- Function: the upright pin about which a front wheel's steering fork turns on the axle beam of a small robot.
- Datum: the fork's upper outer face, on the pin's axis, downward positive.
- Fork: two ears with 6 mm holes, from 0 to 6 mm and from 30.4 to 36.4 mm.
- Beam between them: two sintered bushes of 6 mm bore, from 6.2 to 12.2 mm and from 24.2 to 30.2 mm.
- The fork must turn freely, 30° either way, however firmly the pin is secured. It must come apart for new bushes with hand tools.
- Worst load: about 550 N sideways at each bush, from a knock on the wheel.
- Indoors, dry. Yearly need: 200.

The pin must run in sintered bushes and must never squeeze the fork onto the beam. I turn it from C45 steel, with a shank of 5.97 mm. The softer, replaceable bushes wear first.

The shank is 36.4 mm long, the same as the fork's height. Below it the pin steps down to an M4 thread with a 2 mm relief. A flanged lock nut therefore seats on the shank's shoulder, and its tightness does not close the ears.

The head is 10 mm across and 3 mm high. A 1.5 mm slot lets a screwdriver hold the pin while the nut is drawn up.

Between the middles of bush and ear the lever is 6.2 mm: 550 N × 6.2 mm = 3.4 N·m, and on 20.9 mm³ that is 163 MPa, well below this steel's yield.

The model, in build123d:

```python
"""Kingpin."""

import math
from build123d import *

HANG = (Align.CENTER, Align.CENTER, Align.MAX)
LEAD_IN = 0.4
PITCH = {3: 0.5, 4: 0.7, 5: 0.8, 6: 1}
KINGPIN_NUT = (4, 7, 10, 6)
KINGPIN_D = 6
PIN_PLAY = 0.03
PIN_TAIL = 2
BEAM_H = 20
BUSH_FLANGE = 2
END_PLAY = 0.2
FORK_GAP = BEAM_H + 2 * (BUSH_FLANGE + END_PLAY)
EAR_T = 6
FORK_H = FORK_GAP + 2 * EAR_T
PIN_SLOT = 1.5


def chamfered(points):
    """An outline whose corners (r, z, c) are broken by c."""
    out = []
    for k, (r, z, *c) in enumerate(points):
        for other in (points[k - 1], points[(k + 1) % len(points)]) if c else ():
            step = c[0] / math.dist((r, z), other[:2])
            out.append((r + (other[0] - r) * step, z + (other[1] - z) * step))
        out += [] if c else [(r, z)]
    return out


def half_section(*points):
    """The half section of a turned piece, to be revolved about z."""
    with BuildSketch(Plane.XZ) as section:
        Polygon(*chamfered(points), align=None)
    return section.sketch


def pin_section(d, shank, head, nut):
    """A headed pin from its tip: thread for a lock nut, relief, shank, head. The head's underside is z = 0."""
    thread, *_, high = nut
    r, relief = (d - PIN_PLAY) / 2, thread / 2 - 0.8 * PITCH[thread]
    return [(thread / 2, -shank - high - PIN_TAIL, 0.7), (thread / 2, -shank - 2), (relief, -shank - 2), (relief, -shank), (r, -shank, 0.3), (r, 0), (head / 2, 0), (head / 2, 3, LEAD_IN)]


KINGPIN = pin_section(KINGPIN_D, FORK_H, 10, KINGPIN_NUT)
section = KINGPIN

with BuildPart() as pin:
    revolve(half_section((0, section[0][1]), *section, (0, section[-1][1])), Axis.Z)
    with Locations((0, 0, section[-1][1])):
        Box(2 * section[-1][0], PIN_SLOT, PIN_SLOT, align=HANG, mode=Mode.SUBTRACT)  # a driver holds it while the nut is drawn up

result = pin.part
```
